A gear in a compact winch servo must pick up the drive low down and hand it to a pinion higher up on the same axis. A fixed tower stands in between. Z 0 is the underside of its teeth.

- Driver: 15 teeth, module 0.3, shift +0.3, at 9.0 mm, top at Z 2.05. Ratio 45:15.
- Tower on the axis: 7.1 mm across up to Z 1.45, then 4.4 mm up to Z 4.75.
- Pinion to carry: a toothed stub, 15 teeth of module 0.3, shift +0.3, turned down to 4.8 mm, starting at Z 4.8 and 1.55 long.
- Wheels turn below Z −0.55 and above Z 6.9. From Z 2.1 up, a 6.6 mm gear turns on the driver's axis.
- 0.114 N·m at stall, about 1,030 rpm, greased.
- 10,000 a year.

The tower rules out a flat wheel with a hub, so this one is shaped like a hat: teeth on the brim and the pinion in the crown. It is turned from brass C360, broached and hobbed.

Brass is strong enough here. The teeth carry 114 / 6.75 = 17 N, and on a 1.5 mm face that is 17 / (1.5 × 0.3 × 0.35) = 108 MPa at stall.

The hat's bore is 7.6 mm, about 0.23 mm clear of the tower all round. Its outside is 9.4 mm, which leaves a 0.9 mm wall and almost 1 mm to the gear beside it. The bore is 4.85 mm deep and the crown 1.5 mm thick, so the top lies at Z 6.35, 0.55 mm below the next wheel. The crown's hole follows the stub's 15 teeth with 0.03 mm of press, and the teeth carry the torque.

CAD program (CadQuery, mm):

```python
"""Second wheel."""

import math
import cadquery as cq

DECK = 23.3
LEAD_IN = 0.3
GEAR_GAP = 0.55
SECOND_WHEEL = (0.3, 45, -0.3)
SECOND_PINION = (0.3, 15, 0.3)
PRESSURE_ANGLE = 20
BACKLASH = 0.04
FIRST_FACE = 1.2
SECOND_FACE = 1.5
OUTPUT_FACE = 4.0
HAT_D, HAT_BORE, HAT_CROWN = 9.4, 7.6, 1.5
STUB_PRESS = 0.03


def tip_d(gear):
    return gear[0] * (gear[1] + 2 + 2 * gear[2])


def stub_d(pinion):
    return round(pinion[0] * (pinion[1] + 1), 1)


FIRST_Z = DECK + 0.3
SECOND_Z = FIRST_Z + FIRST_FACE + GEAR_GAP
FIRST_PINION_TOP = SECOND_Z + SECOND_FACE + GEAR_GAP
OUTPUT_Z = FIRST_PINION_TOP + 0.3
THIRD_Z = OUTPUT_Z + OUTPUT_FACE + GEAR_GAP
HAT_HIGH = THIRD_Z - GEAR_GAP - SECOND_Z
HAT_DEEP = HAT_HIGH - HAT_CROWN


def polar(r, angle):
    return r * math.cos(math.radians(angle)), r * math.sin(math.radians(angle))


def half_tooth(gear, r, backlash):
    """Half the angle that an involute tooth fills at radius r."""
    module, count, shift = gear
    alpha = math.radians(PRESSURE_ANGLE)
    base = module * count / 2 * math.cos(alpha)
    thick = module * (math.pi / 2 + 2 * shift * math.tan(alpha)) - backlash
    roll = math.acos(min(base / r, 1))
    return math.degrees(thick / (module * count) + math.tan(alpha) - alpha - math.tan(roll) + roll)


def teeth(gear, backlash=BACKLASH):
    """A spur gear's outline, with one tooth on +X."""
    module, count, _ = gear
    tip = tip_d(gear) / 2
    root = tip - 2.25 * module
    radii = [root + (tip - root) * k / 4 for k in range(5)]
    half = [half_tooth(gear, r, backlash) for r in radii]
    outline = cq.Workplane("XY").moveTo(*polar(root, -half[0]))
    for k in range(count):
        turn = 360 * k / count
        near = [polar(r, turn - a) for r, a in zip(radii, half)]
        far = [polar(r, turn + a) for r, a in zip(radii[::-1], half[::-1])]
        outline = (
            outline.spline(near[1:], includeCurrent=True)
            .threePointArc(polar(tip, turn), far[0])
            .spline(far[1:], includeCurrent=True)
            .threePointArc(polar(root, turn + 180 / count), polar(root, turn + 360 / count - half[0]))
        )
    return outline.close()


def stub_hole(pinion):
    """Corners of the broached hole that grips a pinion by its turned-down teeth."""
    module, count, _ = pinion
    inner, outer = tip_d(pinion) / 2 - 1.9 * module, (stub_d(pinion) - STUB_PRESS) / 2
    flank = [(r, half_tooth(pinion, r, BACKLASH + STUB_PRESS / 2)) for r in (inner, (inner + outer) / 2, outer)]
    tooth = [(r, -a) for r, a in flank] + flank[::-1]
    return [polar(r, a + 360 * k / count) for k in range(count) for r, a in tooth]


pinion = SECOND_PINION
gear = SECOND_WHEEL
face = SECOND_FACE

hat = (
    cq.Workplane("XY")
    .workplane(offset=face)
    .circle(HAT_D / 2)
    .extrude(HAT_HIGH - face)
    .faces(">Z")
    .chamfer(LEAD_IN)
)
bore = cq.Workplane("XY").circle(HAT_BORE / 2).extrude(HAT_DEEP)
broach = cq.Workplane("XY").polyline(stub_hole(pinion)).close().extrude(HAT_HIGH)

wheel = teeth(gear).extrude(face).union(hat).cut(bore).cut(broach)

result = wheel
```
